Two main bearings of a reducer are preloaded by a ring of chosen thickness between the rear bearing's outer ring and the end of the housing's pin ring. The gap is gauged on each unit and comes to between 1.3 and 2.3 mm. The housing bore is 225 mm; the pin ring's bore is 209 mm, with forty loose 10 mm pins on a 208 mm circle whose ends the ring must also stop. Discs moving close in front reach 103 mm from the axis. It carries 14,700 N of thrust besides the preload, and must lift out for changing. One goes into each of 3,000 units a year.

Each unit needs its own thickness, so the ring is cut oversize and ground to the gauged gap; 1.6 mm is the drawn size.

The outside is 224 mm, which leaves 0.5 mm all round in the housing, so the ring lies loose and lifts out. The 209 mm bore matches the pin ring. It covers the outer 4.5 mm of each pin's end and stays 1.5 mm outside the discs' reach.

Pin ends rub on it, so it is hardened spring steel. A laser cuts it from strip that is already hard, which avoids quenching a thin, wide ring that would warp. Between the pin grooves about 3,400 mm² bears on the housing, so the thrust adds only 4 MPa.

The model, in CadQuery:

```python
"""Preload shim."""

import cadquery as cq

MAIN_D = 225
SHIM_D, SHIM_T = MAIN_D - 1, 1.6  # lies loose on the pin ring, under the rear bearing
PIN_RING_D = 209

result = cq.Workplane("XY").circle(SHIM_D / 2).circle(PIN_RING_D / 2).extrude(SHIM_T)
```
